A solar tracker's square mast is bolted onto its turning base, and this part is the mast's lower end. Positions are from its centre, x along the table's hinge.

- The 150 mm square mast stands in the middle, with 6 mm walls.
- The base below is flat and has eight M16 threads at x = ±25 and ±95, y = ±99 mm.
- Cables rise through a 100 mm opening in the base.
- Three upright ribs, 6 mm thick and 34 mm wide, stand on it against each y face of the mast, at x = -50, 0 and 50.
- Lugs for the braces stand on it at the x faces, out to x = ±110.
- In the worst gust, 15.2 kN pushes along y, 1100 mm above its underside, with 10.2 kN m more the same way.
- Outdoors, for the tracker's life; 300 a year.

The gust tips the mast with 15.2 x 1.1 + 10.2 = 26.9 kN m. The two rows of bolts are 198 mm apart, so one row pulls with 26.9 / 0.198 = 136 kN, or 34 kN a bolt.

The bolts stand 24 mm outside the mast's wall and bend the plate there. At 15 mm thick and 240 wide it has 9 cm³. Without the ribs it would see 136 x 24 / 9 = 363 MPa, just above S355's yield. The ribs stand between the bolts and carry much of this into the mast, so 15 mm will do.

The plate is 240 mm square, which leaves 10 mm beyond the brace lugs for weld and keeps the bolts' washers inside the edge. The 17.5 mm holes clear M16. The 100 mm hole passes the cables, and lets zinc run out of the mast when it is galvanised.

Outline and holes are laser-cut in one go.

CAD program (FreeCAD, mm):

```python
"""Mast foot."""

import FreeCAD as App
import Part
from FreeCAD import Vector

CABLE_BORE = 100
FOOT_W, FOOT_T, FOOT_BOLT_X, FOOT_BOLT_Y = 240, 15, (-95, -25, 25, 95), 99  # the washers lie clear of the mast's weld
CLEAR = {2: 2.2, 3: 3.2, 4: 4.5, 5: 5.5, 6: 6.6, 8: 9, 10: 11, 12: 13.5, 16: 17.5}


def foot_bolts(z):
    return [Vector(x, side * FOOT_BOLT_Y, z) for x in FOOT_BOLT_X for side in (-1, 1)]


def drill(shape, spots, d, depth):
    return shape.cut([Part.makeCylinder(d / 2, depth, spot, Vector(0, 0, -1)) for spot in spots])


def foot_plate():
    plate = Part.makeBox(FOOT_W, FOOT_W, FOOT_T, Vector(-FOOT_W / 2, -FOOT_W / 2, 0))
    corners = [e for e in plate.Edges if e.BoundBox.ZLength > FOOT_T / 2]
    plate = plate.makeFillet(20, corners)
    return plate.cut(Part.makeCylinder(CABLE_BORE / 2, FOOT_T))


result = drill(foot_plate(), foot_bolts(FOOT_T), CLEAR[16], FOOT_T)
Part.show(result)
```
